Where a robot's shoulder passes through the top of its cart, a gap lets dust and liquid in. Please close the front part of it.

All sizes are from the shoulder's upright axis. The shoulder has a smooth round skirt, 164 mm across, which turns up to 170° each way. The plastic front shell has a hole 171 mm across round it. The shell's underside is flat out to at least 200 mm across and free for your part. It slopes down 1.2° toward the front, so the skirt ends 4.7 mm below it at the seam and only 2.6 mm below it at the very front. The front shell ends at a straight seam 16 mm behind the axis. A matching part on the rear shell begins there, and the two must meet. The front shell slides on from the front with your part already in place.

Drag on the arm must stay small, because a surgeon leads it by hand. Disinfectant reaches the part. 60 a year.

A soft lip that just touches the skirt closes the gap with little drag. EPDM rubber stands up to water and disinfectant, and a 0.5 mm sheet of it bends easily even over so short a lip. The part is flat, so a steel-rule die cuts it in one stroke, and such a die is cheap enough for 60 a year.

The inner edge is 163 mm across, so it presses on the 164 mm skirt by 0.5 mm all round. From the shell's hole to that edge only 4 mm of rubber is free. At 1.5 mm thick that would be stubby, and while friction held its edge the skirt would squeeze it by an eighth. In rubber of about 4 MPa this takes 0.5 MPa, which is 0.75 N on each millimetre of edge and about 216 N along this lip's 288 mm. With a friction of 0.5 the drag would be about 9 N m, or 18 N at a hand half a metre from the axis. Once the edge slipped aside and the lip bent, it would still press with about 0.17 N on each millimetre, which drags with about 2 N m, or 4 N at the hand.

So the sheet is 0.5 mm thick, which makes the lip 27 times easier to bend. Even while friction holds its edge, it buckles at about 0.05 N on each millimetre, which drags with about 0.6 N m, or little over 1 N at the hand. Once bent, it presses with about 0.006 N on each millimetre and drags with less than 0.1 N m. It bends aside by about 2 mm, so it stays on the skirt even at the very front, where 2.6 mm is left.

The rear lip's designer is asked for the same 0.5 mm sheet, so that the two meet flush. That lip is shorter, and adds about three quarters as much drag.

The outer edge is 192 mm across. That leaves a band 10.5 mm wide under the shell for the adhesive, inside the flat area.

The ring is cut straight at 16 mm behind the axis, a little past the half circle, where it butts against the rear lip. The open side is about 4 mm narrower than the skirt, so the lip's ends bend a little as it slides round the shoulder with the shell.

The model, in FreeCAD:

```python
"""Nose wiper."""

import math

import FreeCAD as App
import Part
from FreeCAD import Vector

SEAM_Y = 16
WIPER, WIPER_THICK = (163, 192), 0.5  # a lip under the turret's hole, thin enough to bend where it presses on the shoulder's skirt


def wiper_outline(side):
    """Side 1 lies behind the seam."""
    inner, outer = WIPER[0] / 2, WIPER[1] / 2
    inner_x = math.sqrt(inner**2 - SEAM_Y**2)
    outer_x = math.sqrt(outer**2 - SEAM_Y**2)
    a, b = Vector(-outer_x, SEAM_Y, 0), Vector(outer_x, SEAM_Y, 0)
    c, d = Vector(inner_x, SEAM_Y, 0), Vector(-inner_x, SEAM_Y, 0)
    edges = [
        Part.Arc(a, Vector(0, side * outer, 0), b).toShape(),
        Part.LineSegment(b, c).toShape(),
        Part.Arc(c, Vector(0, side * inner, 0), d).toShape(),
        Part.LineSegment(d, a).toShape(),
    ]
    return Part.Face(Part.Wire(edges))


side = -1

lip = wiper_outline(side).extrude(Vector(0, 0, WIPER_THICK))

result = lip
Part.show(result)
```
